Where each of a spray drone's six arms enters the body there is a gap that mist and wash water can get into. Close it.

The arm is an eight-sided aluminium tube, 34 mm across its main flats, with 8 mm cut off the corners. It leaves a plastic face squarely. For the mould's sake the face leans back by 0.6° both above and below the arm's axis, which makes 0.25 mm at 24 mm from it. On four of the arms the gap is about 0.4 mm on most sides but up to about 3 mm on one; on the other two it is about 1.3 mm all round, but for a narrow guide rib on each main flat. You have a 60 mm circle on the face and 30 mm along the arm, measured from the face. There is a joint in the face 24 mm above the arm's axis, and beyond it the surface stands just under 1 mm further out. The piece is slid along the arm by hand and must stay where it is put, with no fasteners. It carries no load. When an arm is replaced, the piece should come off and go on again. That makes 18,000 a year.

Rubber can hold itself on the arm and seal the face at once, so this is a single compression moulding in EPDM, which resists water and sun.

An eight-sided sleeve, 17 mm long, grips the arm. Its bore is 33.5 mm across the flats for an arm of 34, a squeeze of 0.25 mm on each side.

Round the sleeve stands a skirt, 55 mm across and open toward the body. Its edge is to touch the face more than 24 mm from the axis, well outside even the 3 mm side of the gap. The room between sleeve and skirt is 10.5 mm deep, so that the skirt can give when it is pushed home and follow the small step at the joint. For the same reason the sleeve ends 1 mm short of the skirt's edge. If the two were flush, the sleeve would stop on the face before the skirt is squeezed, and leave the skirt about 0.25 mm clear of the leaning face below the arm.

The outside has 44 flutes, 1 mm deep, for wet fingers. Outside and skirt are drafted along the arm and only the bore is straight, so the mould opens without slides.

CAD program (CadQuery, mm):

```python
"""Root collar. Keeps spray off the socket's mouth; z runs along the arm."""

import math
import cadquery as cq

ARM_FLATS = 34
ARM_CHAMFER = 8
Z = cq.Vector(0, 0, 1)


def polar(r, angle):
    return r * math.cos(math.radians(angle)), r * math.sin(math.radians(angle))


def inset(points, by):
    """The corners of an anticlockwise outline whose sides have moved inward."""
    corners, moved = [cq.Vector(*p) for p in points], []
    for k, c in enumerate(corners):
        a = Z.cross(c - corners[k - 1]).normalized()
        b = Z.cross(corners[(k + 1) % len(corners)] - c).normalized()
        moved.append((c + (a + b) * (by / (1 + a.dot(b)))).toTuple()[:2])
    return moved


def fluted(d, count, depth, land=0.5):
    """The corners of a round outline with flutes; land is the share of the pitch that the ridges take at half the flutes' depth."""
    step, flank = 360 / count, 0.14
    turns = ((0, 0), (land - flank, 0), (land, depth), (1 - flank, depth))
    return [polar(d / 2 - less, (k + t - (land - flank) / 2) * step) for k in range(count) for t, less in turns]


def octagon(grow, radius):
    """The inner arm's section, or one that stands so much outside it, with rounded corners."""
    a, b = ARM_FLATS / 2, ARM_FLATS / 2 - ARM_CHAMFER
    points = inset([(b, -a), (a, -b), (a, b), (b, a), (-b, a), (-a, b), (-a, -b), (-b, -a)], -grow)
    return cq.Sketch().polygon([*points, points[0]]).vertices().fillet(radius)


flutes = fluted(55, 44, 1)
collar = (
    cq.Workplane("XY")
    .polyline(flutes).close()
    .workplane(offset=12)
    .polyline(inset(flutes, 12 * math.tan(math.radians(1)))).close()
    .loft(ruled=True)
)
collar = collar.union(
    cq.Workplane("XZ")
    .polyline([(0, 12), (25.8, 12), (24.5, 14), (0, 14)]).close()
    .revolve(360, (0, 0, 0), (0, 1, 0))
)
collar = collar.union(cq.Workplane("XY", origin=(0, 0, 14)).placeSketch(octagon(2.2, 6)).extrude(4, taper=5))
collar = collar.cut(cq.Workplane("XY").placeSketch(octagon(-0.25, 4)).extrude(18))

# The sleeve ends 1 short of the skirt's edge, so that the skirt meets the face first
sleeve = cq.Workplane("XY", origin=(0, 0, 1)).placeSketch(octagon(2.2, 6)).extrude(10, taper=-1)
collar = collar.cut(cq.Workplane("XY").circle(48.5 / 2).extrude(10.5, taper=1).cut(sleeve))

result = collar
```
